Each solar wing folds at its root on two cheeks, one on each flank of a box beam. We need four a year. The hinge pin is the datum; x runs out along the wing, y square to its panels.

- Hinge pin: 10 mm.
- Beam: ends at x −40, spans y −60 to −210. Three M6 screws at x −59, y −95, −135 and −175.
- Locking actuator: M16 thread, 6 long, at (0, −60).
- Damper: two M3 screws at (0, ±10.5).
- Spring anchor: 6 mm dowel at (−28, −13).
- Root bar: crosses the cheek's plane. Open, it fills x 18 to 30, y −30 to −4, and its stop screw, M6 with a flat point of 4 mm, must land at (24, −31.5). Folded, its face must stop at x 4, from y 18 up.

A touchdown at 0.5 m/s puts 333 N m on the hinge, shared by two cheeks through pin and lock. As the wing springs back, the same moment goes through pin and stop screw, for the screws are set so that the locks' pins stand free in their holes.

Every interface is a hole or an edge in one plane, so this is a flat plate: aluminium 7075-T6, cut by laser, then reamed for pin and dowel and tapped for lock and damper. It is 6 mm thick, the length of the lock's thread. Nothing on it is handed, so one drawing serves all four places.

Each plate carries 167 N m. Over the 60 mm from pin to lock that is 2.8 kN, which bears on the lock's thread with 2,800 / (16 × 6) = 29 MPa. The outer two beam screws, 80 apart, take 2.1 kN each, or 58 MPa on the plate.

The stop screw is the weak spot. It stands only 24 mm from the pin, so the wing's spring back puts 167 / 0.024 = 7 kN on it, or 550 MPa under the 4 mm point of an M6. 7075-T6 yields at about 500 MPa, so with M6 screws the notch's floor can dent and leave the open wing loose. The root bar's designer is therefore asked to make its two stop screws M8: their 5.5 mm points bring this down to 290 MPa. The bar is 12 thick there, which leaves 2 mm of metal on each side of the larger thread. The notch suits them too: its floor is 6 wide and flat out to x 26.8, and the point reaches x 26.75.

The outline is 34 wide at its lower end, on the beam's flank, and spreads toward lock and pin. A notch lets the bar through. Its floor at y −31.5 meets the stop screw, and a finger with its edge at x 4 stops the folded bar. Corners are rounded to 3.5.

The part in build123d (millimetres):

```python
"""Yoke cheek."""

from build123d import *

PANEL = 20
SPAN = 9000
SOLAR_L = 2320
ROOT_X, CELL_Y = SPAN / 2 - SOLAR_L, 105  # the panels' root edge; their cells lie behind the drive's axis
YOKE_END = 2102
PLUG_H = 30
ROOT_AXIS = 30
HINGE_OFFSET = 20
EYE_T = 6
HINGE_PIN = 10
DAMPER_SCREWS = 21
CHEEK_SCREWS = (-40, 0, 40)
STRAP_T = 6
LOCK_THREAD = 16
LOCK_ARM = 60
STOP_PROUD = 1.5
CLEAR = {2: 2.4, 3: 3.4, 4: 4.5, 5: 5.5, 6: 6.6, 8: 9, 10: 11, 12: 13, 16: 17.5}
ALU_STRONG = "aluminium 7075-T6"
WHITE = "white paint"
BARE = "aluminium"
PIECES = {}


def piece(entry, name=None):
    """Lists a make_ function in the parts list, under its own name."""
    def listed(make):
        make.piece = name or make.__name__[5:].replace("_", " ").capitalize()
        PIECES[make.piece] = entry if "bought" in entry else {"folder": make.__name__[5:], **entry}
        return make
    return listed


def made(material, finish=BARE, **more):
    return piece({"material": material, "finish": finish, **more})


def outline(points, plane=Plane.XY):
    """A sketch within these corners."""
    area = sum(a[0] * b[1] - b[0] * a[1] for a, b in zip(points, [*points[1:], points[0]]))
    with BuildSketch(plane) as sketch:
        Polygon(*(points if area > 0 else points[::-1]), align=None)
    return sketch.sketch


def plate(points, thickness, holes=(), corner=0):
    """Flat stock with (x, y, diameter) holes."""
    with BuildPart() as part:
        with BuildSketch() as sketch:
            add(outline(points))
            if corner:
                fillet(sketch.vertices(), corner)
            for x, y, d in holes:
                with Locations((x, y)):
                    Circle(d / 2, mode=Mode.SUBTRACT)
        extrude(amount=thickness)
    return part.part


def sized(points, d):
    return [(x, y, d) for x, y in points]


DAMPER_HOLES = [(0, -DAMPER_SCREWS / 2), (0, DAMPER_SCREWS / 2)]
ROOT_PIN = (ROOT_X - ROOT_AXIS, CELL_Y + PANEL / 2 + HINGE_OFFSET)  # in the wing's frame
CHEEK_BOLT_X = YOKE_END - PLUG_H / 2 + 4 - ROOT_PIN[0]
ANCHOR = (-28, PANEL / 2 - HINGE_OFFSET - 3)


@made(ALU_STRONG, WHITE)
def make_yoke_cheek():
    """The root pin is the z axis. The notch's floor takes the root bar's stop screw when the wing is open, and its side stops the folded bar."""
    low, face, side = -ROOT_PIN[1] - 55, -HINGE_OFFSET - PANEL / 2 - STOP_PROUD, HINGE_OFFSET - PANEL / 2
    points = [(CHEEK_BOLT_X - 14, low), (CHEEK_BOLT_X + 20, low), (ROOT_AXIS - 2, face - 18), (ROOT_AXIS + 1, face), (side, face), (side, 6), (side - STRAP_T, 16), (side - STRAP_T, ROOT_AXIS - 2),
              (-8, ROOT_AXIS - 2), (CHEEK_BOLT_X - 14, -55)]
    holes = [(0, 0, HINGE_PIN), (*ANCHOR, 6), (0, -LOCK_ARM, LOCK_THREAD), *sized(DAMPER_HOLES, 3), *((CHEEK_BOLT_X, y - ROOT_PIN[1], CLEAR[6]) for y in CHEEK_SCREWS)]
    return plate(points, EYE_T, holes, 3.5)


result = make_yoke_cheek()
```
